The drone stands on two of these runners, so 800 are wanted each year. Each is held by two leg fittings centred 72 either side of its middle and 40 long, which wrap round it and will be bored to suit. Outside each fitting a soft sleeve 160 long is slipped on and bonded, and a bumper plug closes the end. The runner meets 250 N sideways at its middle when the machine drifts on landing. If it lands on its tail or nose, each runner takes 135 N upward at one end. Wet soil, stubble and spray are normal.

The end landing is the harder case. I make the runner 510 long: 72 + 20 to the fitting's outer face, 160 for the sleeve and 3 spare, on each side. The end then stands 163 beyond the fitting and 183 beyond the fitting's middle, where the bending peaks: 135 N gives up to 24.7 N m there.

An 18 x 1 tube in 6061-T6 has a section modulus of 215 mm3, so that is 115 MPa. A landing twice as hard still stays under the yield of about 275 MPa. The side load gives at most 250 x 144 / 4 = 9 N m, or 42 MPa.

Stock tube is sawn and left bare. Two 3.4 cross holes for M3 bolts lie 60 from the middle, on the inner side of each leg. The bending of the overhang runs on past the leg and fades only toward the other one, so up to 135 x 183 x 132 / 144 = 23 N m still reaches the near hole. What spares the holes is that they run level: they sit near the neutral axis when the ground pushes up.

CAD program (build123d, mm):

```python
"""Skid. It runs along z from one end at z = 0, so its middle is at z = 255; x lies level across it."""

from build123d import *

TUBE_WALL = 1
M3_CLEAR = 3.4
SKID_D = 18
SKID_L = 510
LEG_Y = 72
TEE_BOLT_Y = 12
UP = (Align.CENTER, Align.CENTER, Align.MIN)
CUT = Mode.SUBTRACT


def at(point, axis=(0, 0, 1)):
    """A place whose z runs along the axis."""
    return Plane(origin=point, z_dir=axis).location


def bar(d, start, end, mode=Mode.ADD):
    """A round bar, or with CUT a hole, between two points."""
    way = Vector(end) - Vector(start)
    with Locations(at(start, way)):
        Cylinder(d / 2, way.length, align=UP, mode=mode)


SKID_HOLES = [(M3_CLEAR, (-15, 0, z), (15, 0, z)) for z in (SKID_L / 2 - LEG_Y + TEE_BOLT_Y, SKID_L / 2 + LEG_Y - TEE_BOLT_Y)]
d = SKID_D
wall = TUBE_WALL
length = SKID_L
holes = SKID_HOLES

with BuildPart() as tube:
    Cylinder(d / 2, length, align=UP)
    Cylinder(d / 2 - wall, length, align=UP, mode=CUT)
    for hole in holes:
        bar(*hole, CUT)

result = tube.part
```
